- Two vertical ball screws drive a robot's lift slider, one at each side. This block joins a nut to the slider, and one design should serve both sides.
- Origin on the screw's axis. The slider's flat face is 55 mm behind it.
- Ball nut: body 63 mm in diameter, 76 mm long; flange 93 mm with flats 70 mm apart; eight M8 screws on a 78 mm circle, at 15 and 45 degrees to each side of the front-to-back line. It needs 0.5 mm of play to centre itself.
- The arm always pulls the slider upward: 8.5 kN per screw at rest, 24 kN at the drive's peak.
- A side plate stands 42 mm outboard of the axis.
- A pin end that slides fore and aft sweeps the region more than 38 mm ahead of the axis and more than 30 mm inboard.
- 240 a year.

The pull is always upward, so I put the nut's flange on top of the block. The slider then presses the block against the flange, and the eight M8 screws only keep them together.

The blank is flame-cut from 60 mm S355, and faced to 56 mm. Seat, nut face and the 64 mm bore are milled; the bore leaves the nut its 0.5 mm of play. The block is 80 mm wide, 2 mm clear of the side plate, with 8 mm of wall beside the bore. At the front it ends 46 mm from the axis, to back the flange.

A plain front corner would meet the sliding pin, so it is bevelled by 20 mm. I bevel both corners, and the block fits either side.

Four M10 threads in the rear face hold it to the slider. At about 43 kN each they grip 4 × 43 × 0.14 = 24 kN, no more than the peak, so two reamed 10 mm holes for pins share the load.

CAD program (OpenSCAD, mm):

```openscad
// Lift nut block.

$fn = 96;
eps = 0.01;

LEAD_IN = 1;

LIFT_X = 177;
PIN_H = 90;
NUT_D = 63;
NUT_BOLTS = [for (s = [-1, 1], angle = [15, 45, 135, 165]) 39 * [cos(s * angle), sin(s * angle)]];
NUT_SEAT = NUT_D + 1;  // each nut centres itself on its screw before its flange is tightened
LIFT_SCREW_AT = [212, 220];
LIFT_NUT_T = 56;
LIFT_NUT_BOLTS = [for (x = [10, 46], y = [-24, 24]) [x, y]];
LIFT_NUT_FRONT = -46;
LIFT_NUT_HALF = 40;
LIFT_NUT_REACH = LIFT_X + PIN_H - LIFT_SCREW_AT[0];
LIFT_NUT_DOWELS = [[13, -9], [13, 9]];
LIFT_NUT_BEVEL = 20;  // the sliding pin end passes here
LIFT_NUT_PLAN = [
    [LIFT_NUT_REACH, LIFT_NUT_HALF],
    [LIFT_NUT_FRONT + LIFT_NUT_BEVEL, LIFT_NUT_HALF],
    [LIFT_NUT_FRONT, LIFT_NUT_HALF - LIFT_NUT_BEVEL],
    [LIFT_NUT_FRONT, -LIFT_NUT_HALF + LIFT_NUT_BEVEL],
    [LIFT_NUT_FRONT + LIFT_NUT_BEVEL, -LIFT_NUT_HALF],
    [LIFT_NUT_REACH, -LIFT_NUT_HALF]
];

// Holes go down from a mouth at the origin.
module stepped(d, depth, pilot, drilled_to) {
    translate([0, 0, -depth]) cylinder(d = d, h = depth + eps);
    translate([0, 0, -drilled_to]) cylinder(d = pilot, h = drilled_to);
}

module tapped(m, depth, pitch, core) {
    stepped(m, depth, core, depth + 3 * pitch);
}

module reamed(d, depth) {
    stepped(d, depth, d - 0.2, depth + 0.6);
}

// A through bore with a lead-in at its mouth.
module bored(d, depth) {
    r = d / 2;
    rotate_extrude($fn = 240)
        polygon([
            [0, eps], [0, -depth - eps], [r, -depth - eps],
            [r, -LEAD_IN], [r + LEAD_IN + eps, eps]
        ]);
}

// Places holes, given as [height, y], on the rear face.
module on_rear(points) {
    for (p = points)
        translate([LIFT_NUT_REACH, p[1], p[0]]) rotate([0, 90, 0]) children();
}

difference() {
    linear_extrude(LIFT_NUT_T) polygon(LIFT_NUT_PLAN);

    translate([0, 0, LIFT_NUT_T]) {
        bored(NUT_SEAT, LIFT_NUT_T);
        for (p = NUT_BOLTS)
            translate(p) tapped(8, 19, pitch = 1.25, core = 6.8);
    }

    on_rear(LIFT_NUT_BOLTS) tapped(10, 15, pitch = 1.5, core = 8.5);
    on_rear(LIFT_NUT_DOWELS) reamed(10, 14);
}
```
